A robot's suction gripper has a body of square aluminium tube, 100 mm outside with a 2 mm wall, and this part fills either end of it; with two per gripper, 3,000 are needed a year. Each tube side has M4 screw holes 33 mm either side of its middle and 5 mm from the tube's end. At the robot's end the part lies on a flange that ends 2 mm short of the tube, with four M5 threads on a 38 mm circle; at the other end its outer face is flush with the tube and it holds an M10 cup stem in its middle, with a 26 mm square ejector behind it that blows its exhaust into the tube. The cup pulls with 77 N at most, and every gram counts against the carton.

With loads this small, the side threads set the thickness. A 12 mm plate of 6061-T6 holds M4 threads 9 deep in its edges, with at least 3 mm of metal over them.

The threads lie 7 mm from one face and 5 from the other. That suits both ends: on the flange the plate starts 2 mm before the tube, and at the cup it is flush, and in each case the holes come 5 mm from the tube's end. One part with both hole patterns therefore does both jobs: four 5.5 mm holes for the flange, and a 10.5 mm hole for the stem.

The outline is 95.8 mm square, 0.1 mm clear of the tube on each side. Four 26 mm windows take 69 g out of a 297 g plate. They lie outside the ejector's square, so at the cup's end the exhaust air leaves through them.

The model, in FreeCAD:

```python
"""Gripper end."""

from math import cos, radians, sin, tan
import FreeCAD as App
import Part
from FreeCAD import Vector


def sign(side):
    return -1 if side[0] == "-" else 1


def polar(r, angle, centre=(0, 0)):
    return centre[0] + r * cos(radians(angle)), centre[1] + r * sin(radians(angle))


def ring(r, count, first=0, centre=(0, 0)):
    return [polar(r, first + 360 * k / count, centre) for k in range(count)]


MIDDLE = (0, 0)
PITCH = {3: 0.5, 4: 0.7, 5: 0.8, 6: 1, 8: 1.25, 10: 1.5, 12: 1.75, 16: 2}
CLEAR = {3: 3.4, 4: 4.5, 5: 5.5, 6: 6.6, 8: 9, 10: 11, 12: 13, 16: 18}
DRILL_POINT = 140
GRIPPER_BOLTS = ring(19, 4, 45)
END_T = 12
END_HALF = 47.9
SIDES = ("+X", "+Y", "-X", "-Y")
GRIPPER_SCREWS = (-33, 33)


def spot(axis, w, u=0, v=0):
    """The point at w along the axis and (u, v) across it."""
    return Vector(*{"X": (w, u, v), "Y": (u, w, v), "Z": (u, v, w)}[axis[-1]])


def bore(centre, d, top, floor):
    """A round cutter from `top` to `floor`."""
    return Part.makeCylinder(d / 2, top - floor, Vector(*centre, floor))


def tapped(point, direction, d, depth):
    """Cutters for a blind tapped hole: the thread, the drill that goes ahead of the tap, and its point."""
    core = round(d - PITCH[d] + 0.01, 1)
    deep = depth + 2 * PITCH[d]
    return [
        Part.makeCylinder(d / 2, depth, point, direction),
        Part.makeCylinder(core / 2, deep, point, direction),
        Part.makeCone(core / 2, 0, core / 2 / tan(radians(DRILL_POINT / 2)), point + direction * deep, direction),
    ]


plate = Part.makeBox(2 * END_HALF, 2 * END_HALF, END_T, Vector(-END_HALF, -END_HALF, 0))
corners = [e for e in plate.Edges if e.BoundBox.ZLength > END_T / 2]
plate = plate.makeFillet(3, corners)

END_HOLES = [bore(p, CLEAR[5], END_T, 0) for p in GRIPPER_BOLTS] + [bore(MIDDLE, 10.5, END_T, 0)]
END_WINDOWS = [bore(p, 26, END_T, -0.5) for p in ring(30, 4)]
END_THREADS = []
for s in SIDES:
    for u in GRIPPER_SCREWS:
        END_THREADS += tapped(spot(s, sign(s) * END_HALF, u, 7), spot(s, -sign(s)), 4, 9)

result = plate.cut(END_HOLES + END_WINDOWS + END_THREADS).removeSplitter()
Part.show(result)
```
